- This piece ties the two rear legs of a farm drone together and carries a small radar.
- Datum: the drone's centre plane, x to the right along the brace.
- At each end a two-part clamp takes a member 12.7 mm thick, with an M4 bolt through it at x = ±155.5. There is room for 15 mm beyond each bolt.
- The radar's bracket slides on over one end. Its eye passes 12.7 mm and has an M4 cross bolt at x = -46, parallel to the other two.
- Loads: 67 N of outward pull from a leg that takes the drone's whole weight, and 0.25 kg of radar at 5 g on a rough landing.
- Outdoors, with fertiliser, spray and hosing. 10,000 a year.

A straight tube does this job: the bracket has to slide along it, and both clamps want the same 12.7 mm. I saw it from 6061-T6 with a 1.5 mm wall.

The loads are small. The leg's pull gives 67 / 39 mm² = 1.7 MPa across a bolt hole. The radar's 12 N, 109 mm from the nearer bolt, bends the tube to less than 10 MPa before the hole is counted.

The length is 329 mm, which leaves 9 mm beyond each end bolt and stays inside the clamps' room. All three holes are 4.5 mm and run the same way, so one jig drills them in one clamping, and the radar's angle follows from the clamps with nothing to adjust. Paint covers the outside.

The part in OpenSCAD (millimetres):

```openscad
// Rear brace.

$fn = 96;
eps = 0.01;

CLEAR_4 = 4.5;
SKID_D = 20.637;
SKID_X = 203;
SKID_LEAN = 6.8;
LEG = [148, 297, 335, 165];  // top y, top z, y at the ground, brace z
BRACE_D = 12.7;
BRACE_WALL = 1.5;
BRACE_END = 9;
TEE_BOLT = 28;  // from the leg's axis, square to the leg
TAIL_RADAR_X = -57;

// Direction of the leg, and how far out the brace's end bolts lie
leg_up = [-tan(SKID_LEAN), (LEG[0] - LEG[2]) / (LEG[1] - SKID_D / 2), 1];
out = SKID_X - LEG[3] * tan(SKID_LEAN)
    - TEE_BOLT * norm([leg_up[1], leg_up[2]]) / norm(leg_up);
half = out + BRACE_END;


module along_x(d, length) {
    rotate([0, 90, 0])
        cylinder(d = d, h = length, center = true);
}


module brace() {
    difference() {
        along_x(BRACE_D, 2 * half);
        along_x(BRACE_D - 2 * BRACE_WALL, 2 * (half + eps));
        for (x = [-out, out, TAIL_RADAR_X + 11])
            translate([x, 0, 0])
                cylinder(d = CLEAR_4, h = BRACE_D + 1, center = true);
    }
}


brace();
```
